This is the centre frame of a six-rotor toy aircraft, 50,000 a year. Datum: centre axis; heights from the ground, in mm.

Six carbon tubes, 4 square, lie every 60° from +x, axes at 39.5, from radius 18 outward. Each has 1.6 x 0.35 saw cuts in both sides at radius 21.5. Three wires leave each inner end and pass out 17° anticlockwise of the tube. The battery lead leaves at 283°, under a cover rib ending at 40.35, and must be pinched to 1.7.

All screws are 1.7. The 82-wide cover has 4.2 bosses at radius 35, 5.5 each side of every tube, ending at 38.8. A clamp ring's underside is at 47.3, its screws at radius 19.3, 4.3 left of each tube. The board rests at 52: radius 26.5, 5 right of the tubes at 0, 120 and 240°. A battery tray meets height 36 at (±22.3, ±27.6); the pack enters from −y, nose up.

Loads: 3 N down on a tube at radius 272; 70 N pull.

The tubes' bending has to cross the middle, so depth matters more than plate thickness. I mould the frame in ABS: a 1.5 mm plate with ribs 1.6 mm thick and up to 9.7 mm high beside each tube. One rib of each pair runs on to a central eye; the other stops short and lets the wires out. Inboard of that, 3 N x 255 mm = 766 N mm on one rib alone, 1.5 mm thick on average after draft, gives about 33 MPa. That is below ABS's yield near 40, and the plate under the rib helps.

The channels are 4.1 mm wide and 3.6 mm deep, so the tubes stand 0.4 mm proud and the cover clamps them. Keys 1.5 mm wide enter the saw cuts and take the pull.

Three posts carry the board. Eight screw heads lie sunk in the plate, clear of the battery. At the rear a 10 mm wide ramp at 23° leads the pack's nose under the plate. A low saddle at 283° leaves 1.7 mm under the cover's rib for the battery lead.

The part in FreeCAD (millimetres):

```python
"""Hub frame."""

import math
import FreeCAD as App
import Part
from FreeCAD import Vector

ARMS = 6
ARM_STEP = 360 / ARMS
DRAFT = 0.7
BOOM = 4
BOOM_BORE = 3
BOOM_Z = 39.5
BOOM_LOW = BOOM_Z - BOOM / 2
BOOM_START = 18  # from the centre
BOOM_PLAY = 0.1
KEY_AT, KEY_W, KEY_DEPTH = 3.5, 1.6, 0.35  # a saw cut in each side, so far from the inner end, takes a key of the hub
SCREW, SMALL_SCREW, PROP_SCREW = 1.7, 1.4, 1.6
SCREW_L = 6
HEADS = {SCREW: (3.2, 1.4), SMALL_SCREW: (2.7, 1.15), PROP_SCREW: (3.2, 1.3)}
PILOT = 1.4
CLEAR = 1.9
BOSS_D = 4.2
LEAD_IN = 0.3
HUB_R, HUB_WINDOW_R, HUB_CENTRE_R = 41, 27, 9
HUB_PLATE, HUB_WALL = 1.5, 1.2
HUB_LOW = BOOM_LOW - HUB_PLATE
CHANNEL_H = 3.6
HUB_RIB, HUB_RIB_TOP, HUB_EYE_R = 1.6, 47.2, 4.8  # deep ribs carry the booms' bending through the middle
RIB_KNEE, RIB_END = 22, 32  # between these radii they slope down under the cover
HUB_SCREW_R, HUB_SCREW_ASIDE = 35, 5.5  # a screw on each side of each boom
CLAMP_R = 19.3
CLAMP_ASIDE = 4.3
VISOR_W, VISOR_L, VISOR_ANGLE = 10, 9, 23  # leads the pack in under the plate
WIRE_ANGLE, WIRE_NOTCH = 17, 4.6  # an arm's wires leave the hub so far past its boom
SUPPLY_ANGLE, SUPPLY_NOTCH = 283, 5.6
SUPPLY_GRIP = 1.7  # frame and cover pinch the battery lead to this
BOARD_Z = 52
BOARD_POST_R = 26.5
BOARD_POST_ASIDE = -5
ORIGIN, X_AXIS, Z_AXIS = Vector(0, 0, 0), Vector(1, 0, 0), Vector(0, 0, 1)


def tan(angle):
    return math.tan(math.radians(angle))


def polar(radius, angle, aside=0):
    """The point at that radius and angle, moved aside to the left."""
    c, s = math.cos(math.radians(angle)), math.sin(math.radians(angle))
    return radius * c - aside * s, radius * s + aside * c


def on_arms(shape, start=0):
    """A copy of the shape for each arm, turned about the hub's axis."""
    return [shape.rotated(ORIGIN, Z_AXIS, start + k * ARM_STEP) for k in range(ARMS)]


def block(x, y, length, width, height, draft=DRAFT):
    """A block that stands on z = 0, from x on and centred on y; its four sides lean in by the draft."""
    lean = height * tan(draft)
    low, high = -y - width / 2, -y + width / 2
    wedge = Part.makeWedge(x, 0, low, low + lean, x + lean,
                           x + length, height, high, high - lean, x + length - lean)
    return wedge.rotated(ORIGIN, X_AXIS, 90)


def pilot(depth):
    """A cored pilot hole with its lead-in, for a thread-forming screw that points down."""
    core = Part.makeCone(PILOT / 2 - depth * tan(DRAFT), PILOT / 2, depth - LEAD_IN, Vector(0, 0, -depth))
    lead_in = Part.makeCone(PILOT / 2, PILOT / 2 + LEAD_IN, LEAD_IN, Vector(0, 0, -LEAD_IN))
    return core.fuse(lead_in)


BOARD_SCREWS = [polar(BOARD_POST_R, k * ARM_STEP, BOARD_POST_ASIDE) for k in (0, 2, 4)]
CLAMP_SCREWS = [polar(CLAMP_R, k * ARM_STEP, CLAMP_ASIDE) for k in range(ARMS)]
COVER_BOSSES = [polar(HUB_SCREW_R, k * ARM_STEP, side * HUB_SCREW_ASIDE) for k in range(ARMS) for side in (1, -1)]
TRAY_SCREWS = [COVER_BOSSES[n] for n in (3, 4, 9, 10)]  # the four beside the tray hold it too
HUB_SCREWS = [boss for boss in COVER_BOSSES if boss not in TRAY_SCREWS]


def hub_ribs(channel):
    """A deep wall on each side of a boom's end. One runs on to the eye in the middle; the other stops, and lets the wires out."""
    height = HUB_RIB_TOP - BOOM_LOW
    low = BOOM_LOW + CHANNEL_H - 2 * LEAD_IN
    reach = BOOM + HUB_RIB
    slope = Part.Face(Part.makePolygon([
        Vector(x, -reach, z)
        for x, z in ((RIB_KNEE, HUB_RIB_TOP), (RIB_END, low), (HUB_R, low), (HUB_R, HUB_RIB_TOP), (RIB_KNEE, HUB_RIB_TOP))
    ])).extrude(Vector(0, 2 * reach, 0))
    ribs = []
    for side, start in ((1, BOOM_START - HUB_WALL), (-1, 0)):
        rib = block(start, side * (channel + HUB_RIB) / 2, RIB_END + 1 - start, HUB_RIB, height)
        ribs += on_arms(rib.translated(Vector(0, 0, BOOM_LOW)).cut(slope))
    flare = height * tan(DRAFT)
    base = Vector(0, 0, BOOM_LOW)
    eye = Part.makeCone(HUB_EYE_R, HUB_EYE_R - flare, height, base)
    bore = Part.makeCone(HUB_EYE_R - HUB_RIB, HUB_EYE_R - HUB_RIB + flare, height, base)
    return eye.multiFuse(ribs).cut(bore).removeSplitter()


def visor():
    """A ramp over the tray's mouth, on which the pack's nose presses the catch down."""
    root, tip = LEAD_IN - HUB_R + HUB_WALL / 2, (-HUB_R - VISOR_L, HUB_LOW + VISOR_L * tan(VISOR_ANGLE))
    points = [(root, BOOM_LOW), (tip[0], tip[1] + HUB_PLATE), tip, (-HUB_R, HUB_LOW), (root, HUB_LOW), (root, BOOM_LOW)]
    profile = Part.makePolygon([Vector(-VISOR_W / 2, y, z) for y, z in points])
    return Part.Face(profile).extrude(Vector(VISOR_W, 0, 0))


channel = BOOM + BOOM_PLAY
low = Vector(0, 0, HUB_LOW)
plate = Part.makeCylinder(HUB_R, HUB_PLATE, low)
plate = plate.makeChamfer(LEAD_IN, [e for e in plate.Edges if e.BoundBox.ZMax < HUB_LOW + 0.1])
plate = plate.cut(Part.makeCylinder(HUB_WINDOW_R, HUB_PLATE, low))
bar_w = channel + 2 * HUB_RIB + 0.2
parts = [Part.makeCylinder(HUB_CENTRE_R, HUB_PLATE, low)]
parts += on_arms(Part.makeBox(HUB_WINDOW_R + 1, bar_w, HUB_PLATE, Vector(0, -bar_w / 2, HUB_LOW)))
parts += [Part.makeCylinder(BOSS_D / 2 + 0.8, HUB_PLATE, Vector(x, y, HUB_LOW)) for x, y in BOARD_SCREWS + CLAMP_SCREWS]
frame = plate.multiFuse(parts).removeSplitter()
frame = frame.fuse(visor()).removeSplitter()

# Rim and six channels, each with a stop for the boom's end
lean = CHANNEL_H * tan(DRAFT)
rim = Part.makeCone(HUB_R, HUB_R - lean, CHANNEL_H)
rim = rim.cut(Part.makeCone(HUB_R - HUB_WALL, HUB_R - HUB_WALL + lean, CHANNEL_H))
rim = rim.multiFuse(on_arms(block(BOOM_START - HUB_WALL, 0, HUB_R - BOOM_START + HUB_WALL / 2, channel + 2 * HUB_WALL, CHANNEL_H)))
rim = rim.cut(on_arms(block(BOOM_START, 0, HUB_R, channel, CHANNEL_H, -DRAFT)))
rim = rim.cut(on_arms(block(BOOM_START - 1.5 * HUB_WALL, 0, 3 * HUB_WALL, BOOM_BORE, CHANNEL_H, -DRAFT)))
rim = rim.cut(on_arms(block(HUB_R - 2 * HUB_WALL, 0, 4 * HUB_WALL, WIRE_NOTCH, CHANNEL_H, -DRAFT), WIRE_ANGLE))
supply = block(HUB_R - 2 * HUB_WALL, 0, 4 * HUB_WALL, SUPPLY_NOTCH, CHANNEL_H, -DRAFT)
rim = rim.cut(supply.rotated(ORIGIN, Z_AXIS, SUPPLY_ANGLE))
lead_in = block(BOOM_START - LEAD_IN, 0, HUB_R, channel + 2 * LEAD_IN, 2 * LEAD_IN, 30)
lead_in = lead_in.rotated(ORIGIN, X_AXIS, 180).translated(Vector(0, 0, CHANNEL_H))
rim = rim.cut(on_arms(lead_in))
frame = frame.multiFuse(rim.translated(Vector(0, 0, BOOM_LOW)).Solids).removeSplitter()

# saddle for the battery lead
saddle = Part.makeBox(HUB_WALL, SUPPLY_NOTCH + 1, (BOOM - SUPPLY_GRIP) / 2,
                      Vector(HUB_R - 1.5 * HUB_WALL, -(SUPPLY_NOTCH + 1) / 2, BOOM_LOW))
frame = frame.fuse(saddle.rotated(ORIGIN, Z_AXIS, SUPPLY_ANGLE)).removeSplitter()
frame = frame.fuse(hub_ribs(channel + 0.02)).removeSplitter()

# A key in each wall of each channel
keys = []
for side in (1, -1):
    key_w = KEY_W - BOOM_PLAY
    key = block(BOOM_START + KEY_AT - key_w / 2, side * (BOOM + BOOM_PLAY / 2) / 2, key_w, 2 * KEY_DEPTH, CHANNEL_H)
    keys += on_arms(key.translated(Vector(0, 0, BOOM_LOW)))
frame = frame.multiFuse(keys).removeSplitter()

# Posts for the board, cored from both ends; bosses for the ring; seats for the cover's screws
posts, holes = [], []
for x, y in BOARD_SCREWS:
    posts.append(Part.makeCone(BOSS_D / 2 + 0.15, BOSS_D / 2 - 0.1, BOARD_Z - BOOM_LOW, Vector(x, y, BOOM_LOW)))
    holes.append(pilot(SCREW_L + 1).translated(Vector(x, y, BOARD_Z)))
    lower = pilot(BOARD_Z - HUB_LOW - SCREW_L - 1 - HUB_WALL).rotated(ORIGIN, X_AXIS, 180)
    holes.append(lower.translated(Vector(x, y, HUB_LOW)))
for x, y in CLAMP_SCREWS:
    posts.append(Part.makeCone(BOSS_D / 2 + 0.05, BOSS_D / 2 - 0.1, HUB_RIB_TOP - BOOM_LOW, Vector(x, y, BOOM_LOW)))
    holes.append(pilot(HUB_RIB_TOP - BOOM_LOW).translated(Vector(x, y, HUB_RIB_TOP)))
for x, y in COVER_BOSSES:
    posts.append(Part.makeCone(BOSS_D / 2 + 0.9, BOSS_D / 2 + 0.8, HUB_WALL, Vector(x, y, BOOM_LOW)))
    holes.append(Part.makeCylinder(CLEAR / 2, CHANNEL_H, Vector(x, y, HUB_LOW)))
for x, y in HUB_SCREWS:
    holes.append(Part.makeCylinder(HEADS[SCREW][0] / 2 + 0.2, HUB_PLATE, Vector(x, y, HUB_LOW)))  # the heads lie sunk, clear of the pack
frame = frame.multiFuse(posts).removeSplitter()
frame = frame.cut(holes).removeSplitter()

result = frame
Part.show(result)
```
